- Upper guide of a hollow plunger rod, and the means of setting its height.
- Datum: the sleeve's lower end, which stands on the floor of a barrel's M18 x 1 socket, 22 mm deep and threaded for its upper 20 mm.
- Two M18 x 1 nuts, 5 mm thick, grip a plate that lies 39 to 51 mm above the datum. The setting must move 5 mm down and 10 mm up.
- Rod: 11.95 mm below, 9.95 mm above, with a cone of 30° half angle between. Fully out, the cone starts 7 mm below the datum; it must be stopped after 50 mm of rise.
- A bush, 10 x 12 x 10 mm, carries the thin part.
- The rod's stop head has a 12.4 mm neck that dips 6 mm into the top. It lands there through a soft ring 16.7 mm across, with up to 700 N.
- 800 a year.

Threading the whole outside M18 x 1 lets one piece screw into the barrel and take both nuts at any height. I turn it from C360 brass, which cuts cleanly in a fine thread and doesn't seize against steel nuts.

At 63 mm long, it stands 7 mm above the upper nut, which is the travel down. From the top, the bore is 12.7 mm for the neck, then a 12 mm seat for the bush, then 10.3 mm. A cone starting 43 mm above the lower end opens it to 12.3 mm, and there the rod's cone stops after its 50 mm.

The top end offers the soft ring about 88 mm², so 700 N presses with 8 MPa. The plain lower nose, 16.7 mm across and 4 mm long, passes the end of the barrel's thread and stands on the floor. Two flats, 16 mm across, let a spanner tighten the sleeve; they lie at 42 to 50 mm, within the plate at the setting drawn.

The part in build123d (millimetres):

```python
"""Guide sleeve. Threaded M18 x 1 all along; its nose stands on the barrel's floor. A cone in the bore ends the stroke."""

import math
from build123d import *

M18X1 = (18, 1, 17)
EDGE = 0.5
STROKE = 50
ROD_D = 12
ROD_TOP_D = 10
ROD_PLAY = 0.05
ROD_CONE = 30
ROD_MOUTH = 0.1
BUSH_WALL = 1
BUSH_L = 10
SLEEVE_L = 63
SLEEVE_IN, SLEEVE_NOSE_D, SLEEVE_NOSE_L, SLEEVE_SEAT_DEEP, ROD_ROOM = 22, 16.7, 4, 17, 0.3
SLEEVE_AF, SLEEVE_FLAT_Z, SLEEVE_FLAT_L = 16, 42, 8  # spanner flats, which lie inside the plate that the nuts grip
BARREL_L = 48
SEAT_WASHER = (12.2, 18, 1)
STOP_NECK_D = 12.4
FOOT_H = 9
SPRING_BARE = 80
FOOT_POCKET = 6
BARREL_POCKET = 8
SPRING_L = FOOT_POCKET + SPRING_BARE + BARREL_POCKET
NIPPLE_H = 12
CUP_H = 40
FOOT_Z = CUP_H + NIPPLE_H
SPRING_Z = FOOT_Z + FOOT_H - FOOT_POCKET
BARREL_Z = FOOT_Z + FOOT_H + SPRING_BARE
SLEEVE_Z = BARREL_Z + BARREL_L - SLEEVE_IN
ROD_STEP = SPRING_L + SEAT_WASHER[2] + BUSH_L  # where the cone begins
SLEEVE_STEP = SPRING_Z + ROD_STEP + STROKE - SLEEVE_Z
ON_FLOOR = (Align.CENTER, Align.CENTER, Align.MIN)


def half_section(*points):
    """A closed outline of (diameter, z) points, to be revolved about z."""
    with BuildSketch(Plane.XZ) as section:
        with BuildLine():
            Polyline([(d / 2, z) for d, z in points], close=True)
        make_face()
    return section.sketch


def on_cone(d, start):
    """The point at diameter d of the stop cone, which leaves the rod's thick part at height start."""
    return d, start + (ROD_D - ROD_PLAY - d) / 2 / math.tan(math.radians(ROD_CONE))


def sleeve_top_bore():
    """From the top down: room for the stop head's neck, and the upper bush's seat."""
    mouth, seat, floor = STOP_NECK_D + ROD_ROOM, ROD_TOP_D + 2 * BUSH_WALL, SLEEVE_L - SLEEVE_SEAT_DEEP
    return [(mouth + 2 * ROD_MOUTH, SLEEVE_L), (mouth, SLEEVE_L - ROD_MOUTH), (mouth, floor + BUSH_L + EDGE), (seat, floor + BUSH_L), (seat, floor)]


lower, upper, lead = ROD_D + ROD_ROOM, ROD_TOP_D + ROD_ROOM, (M18X1[0] - SLEEVE_NOSE_D) / 2
with BuildPart() as sleeve:
    revolve(half_section((lower, 0), (SLEEVE_NOSE_D, 0), (SLEEVE_NOSE_D, SLEEVE_NOSE_L), (M18X1[0], SLEEVE_NOSE_L + lead),
                         (M18X1[0], SLEEVE_L - lead), (SLEEVE_NOSE_D, SLEEVE_L), *sleeve_top_bore(),
                         (upper, SLEEVE_L - SLEEVE_SEAT_DEEP), on_cone(upper, SLEEVE_STEP), on_cone(lower, SLEEVE_STEP)), Axis.Z)
    with Locations((0, -SLEEVE_AF, SLEEVE_FLAT_Z), (0, SLEEVE_AF, SLEEVE_FLAT_Z)):
        Box(M18X1[0], SLEEVE_AF, SLEEVE_FLAT_L, align=ON_FLOOR, mode=Mode.SUBTRACT)

result = sleeve.part
```
